Closing the back of a hosed servo motor, this part carries the rear bearing and centres the encoder's read head. From the stator body's rear face, rearward positive, it meets the body's 79.8 mm square outline, notched at the corners for M6 mounting bolts on a 90 mm circle, its 67.95 x 3.3 mm spigot with a 68 x 1.5 mm O-ring, a 12 x 28 x 8 mm bearing from −6 to +2 mm, sliding against a wave washer 2 mm high, M4 screws at x ±21, y ±35 mm, an earth tag at +3.6 mm (x 5.6, y 23), the read head at +6.5 mm on a 16 mm nose with M2.5 screws at x ±21.5 mm, a turning 12 mm encoder hub, and the cover at +9 mm with M3 screws at x ±35.8, y ±19.5 mm and M2.5 at x ±9, y 44.3 mm, where a 7.2 mm cable with 8.8 mm ferrule leaves upward, its axis at +9.6 mm, midway in the 1.2 mm gap for the cover's gasket, whose 10 mm grommet seals it. The bearing brings 171 N (245 N at the tip x 37.8 / 54.2); yearly need 30,000.

The bearing seat and the read head's nose must run true to each other, so both are cut in one die casting of A380 aluminium. The bearing's hub reaches 6.5 mm forward into the body, which keeps the plate itself to 9 mm. Its seat is 28.02 mm, so the bearing slides, and a 30.5 x 2 mm groove takes an O-ring that keeps the outer ring from creeping. The pocket ends at +4 mm, which leaves the wave washer its 2 mm.

The nose is bored 12.5 mm: 0.25 mm round the encoder hub hinders bearing grease on its way to the optics. Round the nose, a 2.5 mm deep recess leaves a web of 2.9 mm. The M4 heads sink 2.2 mm below the cover joint. Part of the cable's channel lies in a 26 mm wide turret; its 7.6 mm neck stops the 8.8 mm ferrule, so a pull on the cable ends there. A 1.2 mm step squeezes the body's O-ring by 20%.

The part in build123d (millimetres):

```python
"""Rear bracket.

z runs forward along the shaft, y up, and x to the left as seen from behind.
The stator body's rear face is at z = -64, so the brief's +9 mm is z = -73.
"""

from functools import cache
from math import cos, radians, sqrt, tan
from build123d import *

BOLT_CIRCLE = 90
HALF, EDGE_R = 39.9, 1.5
EDGE_BREAK = 0.3  # on the cut edges that a hand meets
NOTCH_R = 5.3
NOTCH_SLOPE = 25
BODY_Z = -64
JOINT_Z = -73
DRAFT = 1
TIE_X, TIE_Y = 21, 35
TIE_Z = -66.8
SPIGOT_D = 68
REGISTER_H = 3.6
GLAND_D = 72.2
GLAND_H = 1.2
WEB_Z, RECESS_R, NOSE_D, NOSE_BORE = -70.5, 35, 16, 12.5
EAR_X = 35.8
EAR_Y = 19.5
GASKET_GAP = 1.2
TURRET_W, TURRET_L, TURRET_Y = 26, 13, 49.3
CLAMP_X = 9
CLAMP_Y = 44.3
CLAMP_THREAD = 4.4
CABLE_D = 7.2
SLEEVE_SEAT = 9.5
SLEEVE_Y = 38
FERRULE_D, FERRULE_L = 8.8, 3
REAR_BEARING, REAR_Z = (12, 28, 8), -58
REAR_HUB_D = 34
SEAT_PLAY = 0.02  # lets the bearing slide
CREEP_GROOVE = (30.5, 2)  # its O-ring centres the sliding bearing and keeps it from creeping
WAVE_GAP = 2
EARTH_X = 5.6
EARTH_Y = 23
LUG_R = 21.5
BOLT_XY = BOLT_CIRCLE / 2 / sqrt(2)
REGISTER_Z = BODY_Z - REGISTER_H
CABLE_Z = JOINT_Z - GASKET_GAP / 2
REAR_SEAT = REAR_BEARING[1] + SEAT_PLAY
REAR_END_Z = REAR_Z - REAR_BEARING[2]
REAR_HUB_Z = REAR_Z + 0.5
POCKET_Z = REAR_END_Z - WAVE_GAP
CUT = Mode.SUBTRACT


def corners(x, y):
    return [(x, y), (-x, y), (-x, -y), (x, -y)]


TIES = corners(TIE_X, TIE_Y)
EARS = corners(EAR_X, EAR_Y)
LUGS, CLAMPS = [(-LUG_R, 0), (LUG_R, 0)], [(-CLAMP_X, CLAMP_Y), (CLAMP_X, CLAMP_Y)]
EARTH = (EARTH_X, EARTH_Y)


def turned(*points):
    """A solid of revolution through (diameter, z) points; a third number rounds that corner."""
    with BuildPart() as solid:
        with BuildSketch(Plane.XZ) as section:
            Polygon(*[(d / 2, z) for d, z, *_ in points], align=None)
            for d, z, radius in (point for point in points if len(point) == 3):
                fillet(section.vertices().sort_by_distance((d / 2, z, 0))[0], radius)
        revolve(axis=Axis.Z)
    return solid.part


def raised(sketch, z0, z1, draft=0):
    """The sketch drawn from z0 to z1, narrowing by the draft."""
    with BuildPart() as solid:
        for face in sketch.faces():
            extrude(Pos(0, 0, z0) * (face if face.normal_at().Z * (z1 - z0) > 0 else -face), abs(z1 - z0), taper=draft)
    return solid.part


def rods(places, d, z0, z1, d1=None):
    """Upright pins or holes at (x, y) places."""
    return [Pos(*xy) * turned((0, z0), (d, z0), (d1 or d, z1), (0, z1)) for xy in places]


def outline(inset=0):
    """The housing's section: a square, notched round the mounting bolts."""
    arm, slope = BOLT_XY - NOTCH_R, radians(NOTCH_SLOPE)
    ramp = lambda x: BOLT_XY - (NOTCH_R + inset) / cos(slope) + (BOLT_XY - x) * tan(slope)
    with BuildSketch() as section:
        Polygon((0, 0), (HALF - inset, 0), (HALF - inset, ramp(HALF - inset)), (arm - inset, ramp(arm - inset)), (arm - inset, HALF - inset), (0, HALF - inset), align=None)
        fillet(section.vertices().sort_by_distance((arm, arm, 0))[0], NOTCH_R + inset)
        fillet([section.vertices().sort_by_distance(p)[0] for p in ((HALF, arm, 0), (arm, HALF, 0))], EDGE_R)
        mirror(about=Plane.YZ)
        mirror(about=Plane.XZ)
    return section.sketch


def turret(inset, z0, z1):
    with BuildPart() as block:
        with BuildSketch(mode=Mode.PRIVATE) as section:
            with Locations((0, TURRET_Y - inset - 6)):
                RectangleRounded(TURRET_W - 2 * inset, 12, 1.2)
        add(raised(section.sketch, z0, z1, DRAFT))
        fillet(block.faces().sort_by_distance((0, TURRET_Y - 6, 2 * z1 - z0))[0].edges(), 0.9)
    return block.part


def cable_way(d, y0=RECESS_R - 1, y1=TURRET_Y + 1):
    return Pos(0, y0, CABLE_Z) * Rot(-90, 0, 0) * turned((0, 0), (d, 0), (d, y1 - y0), (0, y1 - y0))


def cable_seat():
    """In the rear bracket: the grommet's seat, the neck that stops the ferrule, and the ferrule's trough."""
    return [cable_way(SLEEVE_SEAT, SLEEVE_Y), cable_way(CABLE_D + 0.4), cable_way(FERRULE_D + 0.4, RECESS_R - FERRULE_L - 2, RECESS_R)]


@cache
def make_rear_bracket():
    outer, (groove_d, groove_w), middle_z = REAR_SEAT, CREEP_GROOVE, (REAR_Z + REAR_END_Z) / 2
    with BuildPart() as bracket:
        add(raised(outline(), JOINT_Z, BODY_Z, DRAFT))
        add(turret(0, JOINT_Z, CABLE_Z + TURRET_L / 2))
        chamfer(bracket.faces().sort_by(Axis.Z)[0].edges(), EDGE_BREAK)
        add(cable_seat(), mode=CUT)
        # O-ring step, register, encoder recess round the nose that locates the read head, bearing hub and screw bosses
        add(turned((0, BODY_Z), (GLAND_D, BODY_Z), (GLAND_D, BODY_Z - GLAND_H), (SPIGOT_D, BODY_Z - GLAND_H), (SPIGOT_D, REGISTER_Z), (0, REGISTER_Z)), mode=CUT)
        add(turned((NOSE_D, JOINT_Z), (2 * RECESS_R, JOINT_Z), (2 * RECESS_R, WEB_Z), (NOSE_D, WEB_Z)), mode=CUT)
        add(turned((0, WEB_Z), (REAR_HUB_D + 5, WEB_Z), (REAR_HUB_D + 5, REGISTER_Z), (REAR_HUB_D + 1, REGISTER_Z, 1), (REAR_HUB_D, REAR_HUB_Z), (0, REAR_HUB_Z)))
        add(rods(LUGS, 6, REGISTER_Z, BODY_Z - 1, 5.6))
        # sliding seat of the 6001 bearing, room for the wave washer, and a gap seal round the encoder hub
        add(turned((0, REAR_HUB_Z), (outer + 0.8, REAR_HUB_Z), (outer, REAR_HUB_Z - 0.4), (outer, POCKET_Z), (NOSE_BORE, POCKET_Z), (NOSE_BORE, JOINT_Z), (0, JOINT_Z)), mode=CUT)
        add(rods([(0, 0)], groove_d, middle_z - groove_w / 2, middle_z + groove_w / 2), mode=CUT)
        add(rods(TIES, 4.5, JOINT_Z, BODY_Z) + rods(TIES, 7.4, JOINT_Z, TIE_Z) + rods(EARS, 3, JOINT_Z, BODY_Z), mode=CUT)
        add(rods(LUGS, 2.5, WEB_Z, BODY_Z) + rods([EARTH], 3.4, WEB_Z, BODY_Z), mode=CUT)
        add(rods(CLAMPS, 2.5, JOINT_Z, JOINT_Z + CLAMP_THREAD) + rods(CLAMPS, 2.05, JOINT_Z, JOINT_Z + CLAMP_THREAD + 0.7), mode=CUT)
    return bracket.part


result = make_rear_bracket()
```
